Each tip of a padded shoulder yoke carries a fitting through which the wearer shortens a strap by pulling its tail, and which then holds 280 N at proof load without slipping, yet lets go when its free end is lifted with gloved fingers. The strap is woven polyester, 25 mm wide and 1.5 mm thick; the fitting itself is held by a doubled loop of the same webbing, sewn flat to the pad, and both pull in one line along the pad's face. It works in sweat, rain and dust, and 16,000 are needed a year.

Holding and letting go come from one geometry. The strap runs under a lip, climbs at 45° round a bar and returns under the lip, so its own pull pinches the tail. Lip and bar have teeth 0.4 mm proud that sink into the webbing. Lifting the nose opens the pinch.

Acetal suits it because it is tough, slides well and takes up little water. The lock is 64 × 39 mm, and its slots are 27 mm wide for 25 mm webbing. The sewn loop's bar lies 4.4 mm lower than the toothed one, near the pad, so the pull tips the lock less. At 280 N that 5.5 mm bar sees 280 × 27 / 12 / 16.3 = 39 MPa with its ends held, and 58 MPa if they gave way freely, so the proof test has to confirm it. A keel stiffens the toothed bar. The mould parts through that bar's axis, and the lock is symmetrical, so it fits either shoulder.

The model, in build123d:

```python
"""Shoulder lock."""

import math
from build123d import *

WEB = 1.5  # thickness of all webbing
STRAP = 25
SLOT_PLAY = 2  # a slot is so much wider than its webbing
LAP_GAP = 0.1  # between two layers of a sewn loop
EASE = 3  # radius at which a loop comes back to its strap
DRAFT, SHUT_OFF = 1, 4  # of walls, and of faces on which the halves of a mould meet
WALL = 2
RIVET_HOLE = 4.2
BAR, KEEL = 5.5, 3  # diameter of a strap bar; a keel inside the loop deepens it by so much along the pull
WRAP = BAR / 2 + WEB / 2 + 0.05  # radius of the webbing's middle round a bar
WRAP_LEAN, LOCK_LEAN = 45, 40  # a strap comes back from its bar at this angle: in a sewn loop, and in a lock
CLIMB = 45  # a strap climbs at this angle from a lock's lip to its bar, so that its pull pinches its tail on the lip
TAB_CLIMB, TAB_LEAN, TAB_WELL = 8, 25, 9  # the tab climbs to its bar and comes back at these angles; the bar lies low, in a well, so that the pull tips a lock by only 12 degrees
LIP = 3.2
LIP_LEVEL = 2 * WEB + LAP_GAP + LIP / 2  # its axis: tail and loaded webbing lie under it
BITE, BITE_TURNS = 0.4, (-30, 0, 30)  # sharp teeth along bar and lip stand so far proud, and sink into the webbing
LOCK_FOOT, LOCK_TOP, LOCK_WALL = 6.5, 15, 2
SHOULDER_LOCK_OUTLINE = [(0, -19.5, 6), (50, -19.5, 18), (69, 0, 12), (50, 19.5, 18), (0, 19.5, 6)]
SHOULDER_LOCK_WINDOWS, SHOULDER_LOCK_BARS = [(6, 20), (23.5, 43)], (13.5, 32)


def rim(corners, inset=0, half=False):
    """The lines and arcs round corners (x, y, radius), drawn in by inset. half: the last side is a middle line."""
    points = [Vector(*corner[:2]) for corner in corners]
    way = math.copysign(1, sum(a.cross(b).Z for a, b in zip(points, points[1:] + points[:1])))
    sides = [(b - a).normalized() for a, b in zip(points, points[1:] + points[:1])]
    inward = [Vector(-side.Y, side.X) * way for side in sides]
    turns = []
    for k, (point, corner) in enumerate(zip(points, corners)):
        turn = math.atan2(sides[k - 1].cross(sides[k]).Z, sides[k - 1].dot(sides[k]))
        if half and k in (0, len(points) - 1):
            point += inward[k - 1 if k else 0] * inset
        else:
            point += (inward[k - 1] + inward[k]) * (inset / (1 + math.cos(turn)))
        radius = max(corner[2] - inset * way * math.copysign(1, turn), 0) if len(corner) > 2 else 0
        reach = radius * math.tan(abs(turn) / 2)
        turns.append((point - sides[k - 1] * reach, point + sides[k] * reach))
    edges = []
    for k, (start, end) in enumerate(turns):
        if (end - start).length > 1e-6:
            edges.append(Edge.make_tangent_arc(start, sides[k - 1], end))
        edges.append(Edge.make_line(end, turns[(k + 1) % len(turns)][0]))
    return edges


def pattern(corners, inset=0, half=False, holes=(), hole=RIVET_HOLE):
    """A flat face inside corners, with round holes."""
    face = Face(Wire(rim(corners, inset, half)), [Pos(*at) * Wire.make_circle(hole / 2) for at in holes])
    return face if face.normal_at().Z > 0 else -face


def field(x0, x1, y0, y1, radius=1):
    """A rectangle with round corners."""
    return pattern([(x0, y0, radius), (x1, y0, radius), (x1, y1, radius), (x0, y1, radius)])


def dive(radius, lean, drop, ease=EASE):
    """The straight run by which a strap that leaves a loop at an angle comes down to a level that lies drop below the loop's axis."""
    return (radius * math.cos(math.radians(lean)) - ease * (1 - math.cos(math.radians(lean))) + drop) / math.sin(math.radians(lean))


def loop_length(radius=WRAP, lean=WRAP_LEAN, ease=EASE):
    """From a loop's bar to where its two layers meet."""
    return (radius + ease) * math.sin(math.radians(lean)) + dive(radius, lean, radius - WEB - LAP_GAP, ease) * math.cos(math.radians(lean))


def raised_loop(climb, lean, ease):
    """The steps of a doubled strap that climbs to a bar, goes round it and comes back on top; and how far on and how high that bar lies."""
    outer, length = ease + WEB + LAP_GAP, loop_length(WRAP, lean, ease)
    ahead, high, _ = (Pos(0, WEB / 2 + outer) * Rot(0, 0, climb) * Pos(length, WRAP - outer)).position
    return [(climb, outer), (length, 180 + lean, WRAP), (dive(WRAP, lean, WRAP - WEB - LAP_GAP, ease), -lean - climb, ease)], ahead, high


def polar(radius, angle):
    return radius * math.cos(math.radians(angle)), radius * math.sin(math.radians(angle))


LOCK_LOOP, LIP_AHEAD, BAR_LEVEL = raised_loop(CLIMB, LOCK_LEAN, (LIP + WEB) / 2)  # a lock's lip lies so far ahead of its bar
TAB_LOOP, TAB_AHEAD, TAB_LEVEL = raised_loop(TAB_CLIMB, TAB_LEAN, EASE)


def level(z, faces):
    """Faces, lifted to a height."""
    return [Pos(0, 0, z) * face for face in (faces if isinstance(faces, list) else [faces])]


def discs(points, d):
    return [Pos(*point) * Face(Wire.make_circle(d / 2)) for point in points]


def leaning(bounds, z0, z1, leans):
    """A block on the rectangle x0, x1, y0, y1 at z0, whose four sides lean in by their angles up to z1."""
    top = [edge + side * (z1 - z0) * math.tan(math.radians(lean)) for edge, side, lean in zip(bounds, (1, -1, 1, -1), leans)]
    return Solid.make_loft([Pos(0, 0, z) * field(*plan, 0).outer_wire() for z, plan in ((z0, bounds), (z1, top))], ruled=True)


def teeth(centre, d, way):
    """Pointed teeth on the top (90) or the bottom (-90) of a round bar's section."""
    return [Pos(*centre) * Rot(0, 0, way + turn) * Pos(d / 2 + BITE, 0) * pattern([(0, 0), (-2 * BITE, 1.5 * BITE), (-2 * BITE, -1.5 * BITE)]) for turn in BITE_TURNS]


def keeled(centre, first, last, depth):
    """The section of a bar whose keel follows its tangents at two angles, and ends so far beyond the round."""
    middle, half = (first + last) / 2, math.radians(last - first) / 2
    reach = (BAR / 2 - (BAR / 2 + depth) * math.cos(half)) / math.sin(half)
    keel = pattern([(0, 0), polar(BAR / 2, first - middle), (BAR / 2 + depth, -reach, 0.5), (BAR / 2 + depth, reach, 0.5), polar(BAR / 2, last - middle)])
    return [*discs([centre], BAR), Pos(*centre) * Rot(0, 0, middle) * keel]


def gripping_bars(length, nose):
    """A lock's toothed bar, at x = 0, and the toothed lip between it and the nose."""
    bar, lip = (0, BAR_LEVEL), (LIP_AHEAD, LIP_LEVEL)
    with BuildPart() as bars:
        with BuildSketch(Plane.XZ):
            add(keeled(bar, -90 - CLIMB, -DRAFT, KEEL) + discs([lip], LIP))
            add(field(LIP_AHEAD - LIP / 2, LIP_AHEAD + LIP / 2, LIP_LEVEL, BAR_LEVEL, 0))
            add(field(LIP_AHEAD, nose, BAR_LEVEL - WALL, BAR_LEVEL, 0))
            add(teeth(bar, BAR, 90) + teeth(lip, LIP, -90))
        extrude(amount=length / 2, both=True)
    return bars.part


def tab_well(bar, strap):
    """The room over a lock's low first bar."""
    slot = (strap + SLOT_PLAY) / 2
    return leaning((bar - TAB_WELL / 2, bar + TAB_WELL / 2, -slot - 0.15, slot + 0.15), TAB_LEVEL, LOCK_TOP, (-SHUT_OFF, -SHUT_OFF, -DRAFT, -DRAFT))


outline = SHOULDER_LOCK_OUTLINE
windows = SHOULDER_LOCK_WINDOWS
bars = SHOULDER_LOCK_BARS
strap = STRAP

slot, nose = (strap + SLOT_PLAY) / 2, windows[-1][1]
with BuildPart() as lock:
    extrude(level(BAR_LEVEL, pattern(outline)), LOCK_TOP - BAR_LEVEL, taper=DRAFT)
    fillet(lock.edges().group_by(Axis.Z)[-1], 1)
    extrude(level(BAR_LEVEL, pattern(outline)), LOCK_FOOT - BAR_LEVEL, taper=DRAFT)
    extrude(level(BAR_LEVEL, field(-1, 100, -slot, slot, 0)), -BAR_LEVEL, taper=-DRAFT, mode=Mode.SUBTRACT)
    extrude(level(LOCK_TOP, [field(x0, x1, -slot - 0.1, slot + 0.1, 2) for x0, x1 in windows]), BAR_LEVEL - LOCK_TOP, taper=DRAFT, mode=Mode.SUBTRACT)
    with BuildSketch(Plane.XY.offset(LOCK_FOOT), mode=Mode.PRIVATE) as hollow:
        add(pattern(outline, LOCK_WALL - 0.2))
        add(field(windows[0][0] - LOCK_WALL, nose + LOCK_WALL, -slot - LOCK_WALL, slot + LOCK_WALL, 3), mode=Mode.SUBTRACT)
    extrude(hollow.sketch, LOCK_TOP - WALL - LOCK_FOOT, taper=DRAFT, mode=Mode.SUBTRACT)
    with BuildSketch(*[Plane.XZ.offset(side * (slot + LOCK_WALL / 2 - 0.05)) for side in (-1, 1)]):
        first, last, low = bars[0] - TAB_WELL / 2, bars[1] + LIP_AHEAD + LIP, TAB_LEVEL - BAR / 2 - 0.5
        add(pattern([(first, LOCK_FOOT + 1), (first + 0.1, low, 2.5), (last - 0.1, low, 2), (last, LOCK_FOOT + 1)]))  # the cheeks that carry bars and lip
    extrude(amount=LOCK_WALL / 2 - 0.1, both=True)
    add(tab_well(bars[0], strap), mode=Mode.SUBTRACT)
    with Locations((bars[0], 0, TAB_LEVEL)):
        Cylinder(BAR / 2, 2 * slot + LOCK_WALL, rotation=(90, 0, 0))
    add(Pos(bars[1], 0) * gripping_bars(2 * slot + LOCK_WALL, nose + 0.5 - bars[1]))

result = lock.part
```
